Two of a drone's four propellers turn clockwise, seen from above. Each has two loose blades that swing on pivots so that they fold away. Design that blade; we need 400,000 a year.

The pivot is a shoulder screw of 2.5 mm, 4.5 mm from the motor's axis. The root lies on the flat top of the motor bell, 18 mm across, and under a hub disc 2.05 mm above it. It must swing freely between them. A boss of the hub, 3.5 mm across, stands round the motor's axis between the two roots. Two stop pins of 1.6 mm stand on the bell, 5.6 mm from the axis and square to the line of the pivots. The blade must swing at least 82° either way before it meets one.

At full throttle the propeller runs at 9,700 rpm, and each blade lifts 0.42 N. The drone's body begins 70 mm from the axis. Blades hit furniture and grass, and should bend before they break.

A blade that strikes things should bend, so it is moulded in nylon 6. It reaches 55.4 mm from its pivot, so the propeller is 120 mm across and clears the body by 10 mm.

The root is a disc 5.2 mm across and 1.9 thick, which leaves 0.15 mm of play under the hub and as much beside its boss. Its bore is 2.7 mm. The blade weighs about 0.59 g (10.5 x 54.2 x 0.87 mm and 24 mm³ more for the root, at 1.13 g/cm³), with its centre some 30 mm from the axis. At 9,700 rpm it pulls with 18 N. The root's net section, 2 x 1.25 x 1.9 mm, carries that at 3.8 MPa.

Near the root the blade is narrow, 4.5 mm at 4 mm out, so it swings past 90° before it meets a pin. The pitch is nearly flat over the bell, reaches 20° at 18 mm and falls to 12° at the tip, where the air meets it faster. Thickness falls from 1.5 mm to 0.7.

CAD program (FreeCAD, mm):

```python
"""Clockwise blade. The origin lies on its pivot, with z = 0 on the bell's top; the motor's axis is at x = -4.5."""

import math

import FreeCAD as App
import Part
from FreeCAD import Vector

LEAD_IN = 0.3  # chamfer at the top of the bore
ROOT_T = 1.9
ROOT_R = 2.6
BLADE_ROWS = [(1.2, 1.9, -1.9, 0.9, 0, 1.5), (4, 2.2, -2.3, 0.9, 3, 1.5), (7.5, 2.9, -3.6, 1.05, 8, 1.35), (10, 3.7, -5.2, 1.35, 12, 1.3), (13, 4.6, -7.4, 1.4, 17.5, 1.25), (18, 5.3, -9.4, 1.3, 20, 1.15),
              (27, 5.2, -9.3, 1.3, 18, 1.05), (37, 4.3, -7.6, 1.3, 15.5, 0.95), (46, 2.9, -5.8, 1.3, 13.5, 0.85), (52, 1.2, -4.8, 1.4, 12.5, 0.8), (55.4, -1.4, -4.0, 1.5, 12, 0.7)]
BLADE_EDGE, BLADE_STEP = 0.5, 5.4
SHOULDER_D = 2.5


def slope(angle):
    return math.tan(math.radians(angle))


def eased(rows, step):
    """Rows at even steps, on curves that pass through the given rows and never overshoot them."""
    rates = [[(v - u) / (b[0] - a[0]) for u, v in zip(a, b)] for a, b in zip(rows, rows[1:])]
    slopes = [rates[0], *([2 * p * q / (p + q) if p * q > 0 else 0 for p, q in zip(a, b)] for a, b in zip(rates, rates[1:])), rates[-1]]
    count, out = round((rows[-1][0] - rows[0][0]) / step), []
    for i in range(count + 1):
        at = rows[0][0] + (rows[-1][0] - rows[0][0]) * i / count
        k = max(j for j in range(len(rows) - 1) if rows[j][0] <= at)
        h = rows[k + 1][0] - rows[k][0]
        t = (at - rows[k][0]) / h
        out.append([(1 + 2 * t) * (1 - t) ** 2 * a + t * (1 - t) ** 2 * h * p + t * t * (3 - 2 * t) * b + t * t * (t - 1) * h * q
                    for a, b, p, q in zip(rows[k], rows[k + 1], slopes[k], slopes[k + 1])])
    return out


def curves(*spans):
    """A closed wire of lines (two points) and Bezier curves (more)."""
    edges = []
    for points in spans:
        if len(points) == 2:
            curve = Part.LineSegment(*points)
        else:
            curve = Part.BezierCurve()
            curve.setPoles(points)
        edges.append(curve.toShape())
    return Part.Wire(edges)


def blade_lines(row):
    """A section's leading edge, middle and trailing edge on its camber line."""
    x, lead, trail, height, pitch, _ = row
    camber = 0.07 * (lead - trail) * min(pitch / 8, 1)
    at = lambda y, lift=0.0: Vector(x, y, height + y * slope(pitch) + lift)
    return at(lead), at(0.62 * lead + 0.38 * trail, camber), at(trail)


def make_anticlockwise_blade():
    sections = []
    for row in eased(BLADE_ROWS, BLADE_STEP):
        lead, middle, trail = blade_lines(row)
        edge, belly = Vector(0, 0, BLADE_EDGE / 2), Vector(0, 0, row[-1] - BLADE_EDGE / 2)
        sections.append(curves([lead + edge, middle + belly, trail + edge], [trail + edge, trail - edge], [trail - edge, middle - belly, lead - edge], [lead - edge, lead + edge]))
    blade = Part.makeLoft(sections, True, False, False, 8)
    blade = blade.fuse(Part.makeCylinder(ROOT_R, ROOT_T)).removeSplitter()

    bore_r = (SHOULDER_D + 0.2) / 2
    bore = Part.makeCylinder(bore_r, ROOT_T + 2, Vector(0, 0, -1))
    mouth = Part.makeCone(bore_r - 0.1, bore_r + LEAD_IN, LEAD_IN + 0.1, Vector(0, 0, ROOT_T - LEAD_IN - 0.1))
    return blade.cut(bore).cut(mouth).removeSplitter()


part = make_anticlockwise_blade()

result = part.mirror(Vector(0, 0, 0), Vector(0, 1, 0))
Part.show(result)
```
